A robot's upper arm is a tube, and at each end this part joins it to a joint housing. From the housing's face as datum, the housing offers a pilot bore of 124 mm, 6 mm deep, with twelve M6 threads on a 142 mm circle from 15°, and a 4 mm pin hole at 0° on the same circle. The arm tube is 120 mm outside. It begins 22 mm from the face, and its end is bored to 115 mm for 46 mm, with four 5.5 mm holes 10 mm from the end, at 45° and every 90°. The joint can bend the arm with 1,610 N m. A 12 mm wire bundle passes through the middle. The arm must come off its housing with ordinary keys. 600 a year.

The part is a flange with a spigot on each side, all round one axis, so I turn it from thick 6061-T6 tube. The screw holes follow on the mill.

A 123.95 mm pilot, 4 mm long, centres it on the housing. The flange is 160 mm across and 22 mm thick. Twelve M6 screws carry at most 4 × 1,610 / (12 × 0.142) = 3.8 kN each. Their heads sink into 11 mm counterbores, which stay 5.5 mm outside the tube, so a key reaches them.

On the other side a 114.8 mm spigot goes 45 mm into the tube, with a 0.1 mm film of adhesive round it. If the bond takes the whole moment as shear, it sees about 3.5 MPa. Four M5 screws back it up. The 102 mm bore saves weight and leaves the wires plenty of room. A 4 mm pin sets the angle.

The part in CadQuery (millimetres):

```python
"""Upper arm collar."""

import cadquery as cq

PILOT_PLAY = 0.05  # off the diameter of a locating spigot
GLUE_GAP = 0.2  # off the diameter of a spigot that is bonded in a tube
LEAD_IN = 0.5
CLEARANCE = 6.6
COUNTERBORE = 11

TUBE_STOCK = 1  # bored from the diameter at both ends of a drawn tube
TUBE, WALL = 120, 3
COLLAR, THICKNESS = 160, 22
PILOT, INSERT = 124, 45
SCREW_SIZE, SCREW_LENGTH, SCREW_COUNT, SCREW_CIRCLE, SCREW_START = 6, 25, 12, 142, 15
TUBE_SCREW_SIZE, TUBE_SCREW_AT = 5, 10  # through the tube into the collar
PILOT_LENGTH = 4
LINK_DOWEL = 4

seat = TUBE - 2 * WALL + TUBE_STOCK
spigot = seat - GLUE_GAP
insert_bore = TUBE - 2 * WALL - 12
collar_screw_face = SCREW_LENGTH - 1.5 * SCREW_SIZE - 1

flange = (
    cq.Workplane("XY")
    .circle(COLLAR / 2)
    .extrude(THICKNESS)
    .faces("<Z")
    .edges()
    .chamfer(LEAD_IN)
    .faces(">Z")
    .edges()
    .fillet(3)
)
pilot = (
    cq.Workplane("XY")
    .circle((PILOT - PILOT_PLAY) / 2)
    .extrude(-PILOT_LENGTH)
    .faces("<Z")
    .edges()
    .chamfer(LEAD_IN)
)
tube_insert = (
    cq.Workplane("XY", origin=(0, 0, THICKNESS))
    .circle(spigot / 2)
    .extrude(INSERT)
    .faces(">Z")
    .edges()
    .chamfer(1)
)

collar = (
    flange.union(pilot)
    .union(tube_insert)
    .faces(">Z")
    .workplane(origin=(0, 0, 0))
    .hole(insert_bore)
    .faces("<Z or >Z")
    .edges(cq.selectors.RadiusNthSelector(0))
    .chamfer(1)
)

collar = (
    collar.copyWorkplane(cq.Workplane("XY", origin=(0, 0, THICKNESS)))
    .polarArray(SCREW_CIRCLE / 2, SCREW_START, 360, SCREW_COUNT)
    .cboreHole(CLEARANCE, COUNTERBORE, THICKNESS - collar_screw_face)
)

# A blind dowel hole, and the drill's hole beyond it.
dowel_place = cq.Workplane("XY", origin=(SCREW_CIRCLE / 2, 0, 0))
collar = collar.cut(dowel_place.circle(LINK_DOWEL / 2).extrude(LINK_DOWEL))
collar = collar.cut(dowel_place.circle((LINK_DOWEL - 0.2) / 2).extrude(LINK_DOWEL + 0.8))

# Each drill crosses the bore and makes two opposite tube screw holes.
tube_drill = (
    cq.Workplane("YZ", origin=(0, 0, THICKNESS + TUBE_SCREW_AT))
    .circle(TUBE_SCREW_SIZE / 2)
    .extrude(seat / 2, both=True)
)
for angle in (45, 135):
    collar = collar.cut(tube_drill.rotate((0, 0, 0), (0, 0, 1), angle))

result = collar
```
